To rack a circuit breaker into its cubicle, a screw pushes the truck away from a cross beam, which is bolted into a socket in each side wall. 500 beams a year.

Positions count from the screw's axis at mid-length.

- The screw crosses the beam in a 30 mm boss; thrust 1 kN.
- Two 20 mm bolts slide lengthwise inside the beam. Their noses stand at 475 mm when thrown, 25 mm deep in the sockets, and must be wholly inside when drawn to 450 mm.
- Guide blocks for the bolts at 160 and 438 mm each side, with M6 threads on top.
- Handle legs, 12 mm in diameter, stand on each bolt at 275 and 375 mm and move 25 mm inward with it. Their screws, with 10 mm heads, come from behind.
- Lock pins at ±135 mm: 8 mm in diameter behind, 12 mm in front.
- Two guide bars run back from the rear face at ±60 mm.
- The truck's front is 30 mm behind the bolts' axis.

Bolts, springs and guides need a straight housing that also resists bending, and a rectangular tube is both. A 60 × 40 × 3 mm section of S235 is sawn to 900 mm, so the drawn bolts end flush with it. Inside, 54 × 34 mm hold the 20 mm bolts and their guides. The 40 mm side lies along the screw, which leaves 10 mm to the truck.

The thrust bends the beam most at the middle, just where the boss takes 30 mm out of both walls. Each socket gives 500 N at 462 mm, and about 3600 mm³ of section modulus remain: 500 × 462 / 3600 = 64 MPa, even without help from the welded boss.

The front slots are 12.2 mm wide and 37 mm long. A 12 mm leg moves 25 mm in them, and their ends stop the bolt. Behind the legs, 13 mm holes let the screws' heads through. The lock pins run in 8.2 mm holes behind and 12.2 mm holes in front.

The part in build123d (millimetres):

```python
"""Front beam. x = 0 is its mid-length; the screw's axis runs along y at z = 117, the bolts' axis along x at y = 560, and the truck lies toward -y."""

import math
from build123d import *

SIDES = (-1, 1)
CLEAR = {3: 3.4, 4: 4.5, 5: 5.5, 6: 6.6, 8: 9, 10: 11, 12: 13.5, 16: 17}  # clearance holes
O = (0, 0)
STUD_D = 8
SCREW_Z = 117
BEAM_X, BEAM_Y, BEAM_D, BEAM_H, BEAM_WALL = 450, 560, 40, 60, 3
BEAM_BACK, BEAM_FRONT = BEAM_Y - BEAM_D / 2, BEAM_Y + BEAM_D / 2
BOLT_THROW = 25
BLOCK_XS = (160, 438)
LOCK_PIN_X = 135
LOCK_PIN_D = 12
BOSS_D = 30
KEY_HOLE = 13
HANDLE_X = 325
HANDLE_SPAN = 100
HANDLE_D = 12
HANDLE_LEGS = [HANDLE_X + s * HANDLE_SPAN / 2 for s in SIDES]
X, Y, Z = Vector(1, 0, 0), Vector(0, 1, 0), Vector(0, 0, 1)
CUT = Mode.SUBTRACT


def outline(*corners):
    """A face in the XY plane through corners (u, v) or (u, v, radius)."""
    if sum(a[0] * b[1] - a[1] * b[0] for a, b in zip(corners, corners[1:] + corners[:1])) < 0:
        corners = corners[::-1]
    points, runs = [Vector(c[0], c[1]) for c in corners], []
    for k, (corner, p) in enumerate(zip(corners, points)):
        if len(corner) == 2:
            runs.append([p])
            continue
        a, b = (points[k - 1] - p).normalized(), (points[(k + 1) % len(points)] - p).normalized()
        half = math.acos(a.dot(b)) / 2
        leg, sag = corner[2] / math.tan(half), corner[2] / math.sin(half) - corner[2]
        runs.append([p + a * leg, p + (a + b).normalized() * sag, p + b * leg])
    edges = []
    for run, following in zip(runs, runs[1:] + runs[:1]):
        if len(run) == 3:
            edges.append(Edge.make_three_point_arc(*run))
        if (following[0] - run[-1]).length > 1e-6:
            edges.append(Edge.make_line(run[-1], following[0]))
    return Face(Wire(edges))


def oblong(centre, width, height, radius):
    return outline(*[(centre[0] + s * width / 2, centre[1] + t * height / 2, radius) for s, t in ((-1, -1), (1, -1), (1, 1), (-1, 1))])


def prism(face, axis, start, end, mode=Mode.ADD):
    """Extrudes a face along an axis; its (u, v) are the other two coordinates in the order x, y, z."""
    plane, way = {"x": (Plane.YZ.offset(start), X), "y": (Plane.XZ.offset(-start), Y), "z": (Plane.XY.offset(start), Z)}[axis]
    extrude(plane * face, amount=end - start, dir=way, mode=mode)


def rounds(d, axis, start, end, *places, mode=Mode.ADD):
    """Cylinders along an axis, at places given by the other two coordinates."""
    k, turn = {"x": (0, (0, 90, 0)), "y": (1, (90, 0, 0)), "z": (2, (0, 0, 0))}[axis]
    with Locations(*[(*p[:k], (start + end) / 2, *p[k:]) for p in places or [O]]):
        Cylinder(d / 2, abs(end - start), rotation=turn, mode=mode)


def holes(d, axis, start, end, *places):
    rounds(d, axis, start, end, *places, mode=CUT)


legs, pins = [s * x for s in SIDES for x in HANDLE_LEGS], [(s * LOCK_PIN_X, SCREW_Z) for s in SIDES]
with BuildPart() as beam:
    prism(oblong((BEAM_Y, SCREW_Z), BEAM_D, BEAM_H, 2 * BEAM_WALL), "x", -BEAM_X, BEAM_X)
    prism(oblong((BEAM_Y, SCREW_Z), BEAM_D - 2 * BEAM_WALL, BEAM_H - 2 * BEAM_WALL, BEAM_WALL), "x", -BEAM_X, BEAM_X, CUT)
    holes(BOSS_D, "y", BEAM_BACK, BEAM_FRONT, (0, SCREW_Z))
    holes(KEY_HOLE, "y", BEAM_BACK, BEAM_Y, *[(x, SCREW_Z) for x in legs])  # the handles' screws go in here
    holes(STUD_D + 0.2, "y", BEAM_BACK, BEAM_Y, *pins)
    holes(LOCK_PIN_D + 0.2, "y", BEAM_Y, BEAM_FRONT, *pins)
    holes(CLEAR[6], "z", SCREW_Z, SCREW_Z + BEAM_H, *[(s * x, BEAM_Y) for s in SIDES for x in BLOCK_XS])
    with BuildSketch(Plane.XZ.offset(-BEAM_FRONT)):
        with Locations(*[(x - math.copysign(BOLT_THROW / 2, x), SCREW_Z) for x in legs]):
            SlotCenterToCenter(BOLT_THROW - 0.2, HANDLE_D + 0.2)
    extrude(amount=BEAM_WALL, mode=CUT)

result = beam.part
```
